A powered thumb bends because its drive nut, as it moves outward, is held back by a pair of links anchored at the thumb's base. Design that link.

It turns on two 2 mm pins, 65.5 mm apart. At both ends the pair straddles a lug 2.4 mm thick, and the pair may be no more than 5 mm wide over all. The links run beside a motor 13 mm across, and past the frame's round head that holds it, 14.8 mm across. Measured from the motor's axis, the outer pin stays at 8 mm, while the anchor pin moves between 10.9 mm, with the thumb shut, and 13 mm. With the thumb shut, the head lies 43 to 52 mm along from the anchor pin. A thin rubber sleeve slides over the links, so keep them close to the motor without touching it or the head.

The nut pushes with up to 470 N. Assume that the pair takes all of it, shared equally. It is used many times a day, with some sweat. Plan for 1,200 a year.

Each link holds back 235 N and has 1.3 mm of width to do it in, so it is cut by laser from 1.2 mm stainless spring steel 301. Two of them leave 2.6 mm between them for the 2.4 mm lug. The eyes are reamed to 2.03 mm so that they turn freely on the pins.

The strip is slim, 2.4 mm, and bows 1.1 mm toward the motor at 23 mm from the anchor pin. That draws it in under the sleeve and still leaves about 1 mm to the motor when the thumb is shut. The tightest spot is at the head: the strip passes it with 0.2 mm to spare, and only because it swings 0.4 mm to the far side near the outer pin.

The bow is also the weakest section. The pull gives 235 / 2.88 = 82 MPa there, and its offset of 1.1 mm adds 224 MPa of bending, about 306 MPa in all. Spring steel carries that with a wide margin, where soft stainless would yield. The eyes are 4.6 mm across and see 76 MPa.

The model, in CadQuery:

```python
"""Thumb link. The anchor pin is at the origin, the outer pin on +Y, and the motor lies toward +X."""

import math
import cadquery as cq

PIN_RUN = 2.03
LINK_T = 1.2
EYE_R = 2.3
THUMB_LINK = 65.5
THUMB_WAIST_R = 1.2


def hull(a, b):
    """The plate inside a belt round two circles (centre, radius)."""
    (pa, ra), (pb, rb) = a, b
    heading = math.atan2(pb[1] - pa[1], pb[0] - pa[0])
    spread = math.acos((ra - rb) / math.dist(pa, pb))
    on = lambda circle, t: (circle[0][0] + circle[1] * math.cos(t), circle[0][1] + circle[1] * math.sin(t))
    return (
        cq.Workplane("XY")
        .moveTo(*on(a, heading + spread))
        .threePointArc(on(a, heading + math.pi), on(a, heading - spread))
        .lineTo(*on(b, heading - spread))
        .threePointArc(on(b, heading), on(b, heading + spread))
        .close()
        .extrude(LINK_T)
    )


def link_plate(length, hole, waist_r, *waist):
    """Two eyes, and a waist through the given points."""
    spots = [((0, 0), EYE_R), *((p, waist_r) for p in waist), ((0, length), EYE_R)]
    link = cq.Workplane("XY")
    for a, b in zip(spots, spots[1:]):
        link = link.union(hull(a, b))
    pins = cq.Workplane("XY").pushPoints([(0, 0), (0, length)]).circle(hole / 2).extrude(LINK_T)
    return link.cut(pins)


result = link_plate(THUMB_LINK, PIN_RUN, THUMB_WAIST_R, (0.2, 6), (1.1, 23), (-0.4, THUMB_LINK - 6))  # bent to lie along the motor
```
